This pulley takes the belt drive of a robot's wrist bend onto a hollow shaft, turning it at two thirds of the motor's speed, up to 3,200 rpm, with 6 N m at peak. The shaft's seat is Ø35 and starts at a shoulder; from there a circlip groove begins at 16, a key 6 wide stands 1.5 out of the shaft, and the belt, HTD 5M and 12 wide, runs between 3 and 15. The motor's pulley has 24 teeth and a flange on the side away from the shoulder only, so the belt still needs guiding on the other side; it runs dry under a cover, and 300 are made a year.

Two thirds of the speed from 24 teeth asks for 36. The belt's pull is only 6 / 0.0287 = 210 N, so 6061-T6 is strong enough and keeps the turning mass low. At this volume the blank is turned, and the grooves are milled to the HTD 5M form.

The motor's pulley guides the belt on one side. This one has a single flange on the shoulder's side, Ø61 and 2 thick, over teeth of Ø56.16. The toothed face is 14 wide and leaves the belt 1 mm at each edge.

Flange and teeth make 16 mm, which fills the place between shoulder and circlip, so no set screw is needed. The bore is Ø35.02. A keyway 6 wide runs right through, so it can be broached in one pass. Between its floor and the nearest groove 6.5 mm of metal is left.

CAD program (CadQuery, mm):

```python
"""J5 driven pulley."""

from math import cos, hypot, pi, radians, sin
import cadquery as cq

PLAY = 0.04


def polar(r, angle, centre=(0, 0)):
    return centre[0] + r * cos(radians(angle)), centre[1] + r * sin(radians(angle))


INPUT_KEY = (6, 4, 1.5)
PULLEY_TEETH = 36
BELT_PITCH = 5
PULLEY_FLANGE = 2
PULLEY_W = 14
PULLEY_TIP = round(PULLEY_TEETH * BELT_PITCH / pi - 1.14, 2)
PULLEY_GROOVE = (2.16, 1.56, 7, 0.48)  # HTD 5M: depth, root radius, flank angle, tip radius
PULLEY_L = PULLEY_FLANGE + PULLEY_W
PULLEY_SEAT = 35  # on the shaft: diameter
FLANGE_D = 61
CHAMFER = 0.3
KEYWAY_REACH = 19.2  # DIN 6885, toward +x


def turn():
    flange, tip, bore, c = FLANGE_D / 2, PULLEY_TIP / 2, (PULLEY_SEAT + PLAY / 2) / 2, CHAMFER
    return (
        cq.Workplane("XZ")
        .polyline([
            (flange - c, 0), (flange, c), (flange, PULLEY_FLANGE - c), (flange - c, PULLEY_FLANGE),
            (tip, PULLEY_FLANGE), (tip, PULLEY_L - c), (tip - c, PULLEY_L),
            (bore + c, PULLEY_L), (bore, PULLEY_L - c), (bore, c), (bore + c, 0),
        ])
        .close()
        .revolve(360, (0, 0), (0, 1))
    )


def groove_waste():
    deep, root, flank, corner = PULLEY_GROOVE
    tip = PULLEY_TIP / 2
    centre = (tip - deep + root, 0)
    start, end = polar(root, 90 + flank, centre), polar(root, -90 - flank, centre)
    groove = (
        cq.Workplane("XY", origin=(0, 0, PULLEY_FLANGE))
        .moveTo(*start)
        .threePointArc((tip - deep, 0), end)
        .lineTo(*polar(deep, -flank, end))
        .lineTo(*polar(deep, flank, start))
        .close()
        .extrude(PULLEY_W)
        .val()
    )
    grooves = cq.Workplane("XY").polarArray(0, 0, 360, PULLEY_TEETH).eachpoint(lambda loc: groove.moved(loc))
    return (
        cq.Workplane("XY", origin=(0, 0, PULLEY_FLANGE))
        .circle(2 * tip)
        .circle(tip)
        .extrude(PULLEY_W)
        .union(grooves)
        .edges("|Z")
        .filter(lambda e: abs(hypot(e.Center().x, e.Center().y) - tip) < 0.01)
        .fillet(corner)
    )


keyway = cq.Workplane("XY").box(KEYWAY_REACH, INPUT_KEY[0], PULLEY_L, centered=(False, True, False))

pulley = turn().cut(groove_waste()).cut(keyway)

result = pulley
```
